Background: a drone's camera slides into its housing from behind, and something has to close the opening and stop the camera rattling. Sizes are from the lens's axis, at the housing's rear face.
- The rear face is 18.8 mm square with 1.8 mm corners.
- Four 1.4 x 5 mm thread-forming screws go into holes 4.5 mm deep on a pattern 14.8 mm wide and 15 mm high.
- The camera's rear lies 1.4 mm inside the face. A foam pad of 12 x 8 x 2 mm, centred 1.5 mm below the axis, is to press on it.
- The camera's 2 mm lead comes out about 6 mm above the axis and must flex as the camera tilts.
- It must open for repair.
- Quantity: 300 a year.

A flat cover is enough, because the pad only has to be squeezed from 2 to 1.4 mm. I make it in sintered PA12, which is tough round the small screw holes and needs no tool.

It follows the housing's outline and is 1.5 mm thick. That leaves 3.5 mm of each 5 mm screw in the housing, short of the hole's 4.5 mm depth. The holes are 1.6 mm, so the threads grip only the housing.

A notch 9 mm wide and 6 mm deep opens the top edge. The lead can be laid in without threading its plug through, and has room to move sideways. The notch ends 3.4 mm above the axis, 0.9 mm above the pad, so the pad is backed over its whole face. Rounded notch corners and 0.25 mm bevels keep sharp edges off the lead.

The part in build123d (millimetres):

```python
"""Camera back.

The origin is on the camera's tilt axis, 3.6 below the lens's axis and 7 in front of the housing's rear face; y points backward, z up.
"""

from build123d import *

CUT = Mode.SUBTRACT
CHEEK_IN = 9.4
LENS_Z = 3.6
HOUSING = 2 * CHEEK_IN
HOUSING_REAR = 7
HOUSING_R = 1.8
SEAM = 0.25
BACK_T, BACK_NOTCH, BACK_SCREWS = 1.5, (9, 6), (14.8, 15)
SMALL_HOLE = 1.6


def across(y):
    """The plane square to the lens at y, with its origin on the lens's axis; its normal points forward."""
    return Plane((0, y, LENS_Z), x_dir=(1, 0, 0), z_dir=(0, -1, 0))


with BuildPart() as back:
    with BuildSketch(across(HOUSING_REAR)):
        RectangleRounded(HOUSING, HOUSING, HOUSING_R)
        with Locations((0, HOUSING / 2)):
            RectangleRounded(BACK_NOTCH[0], 2 * BACK_NOTCH[1], 1.5, mode=CUT)
        fillet(vertices().group_by(Axis.Y)[-1].sort_by_distance((0, 0, 0))[:2], 0.8)
    extrude(amount=-BACK_T)
    chamfer(back.edges().filter_by(Plane.XZ), SEAM)
    with Locations(across(HOUSING_REAR)), GridLocations(*BACK_SCREWS, 2, 2):
        Hole(SMALL_HOLE / 2)

result = back.part
```
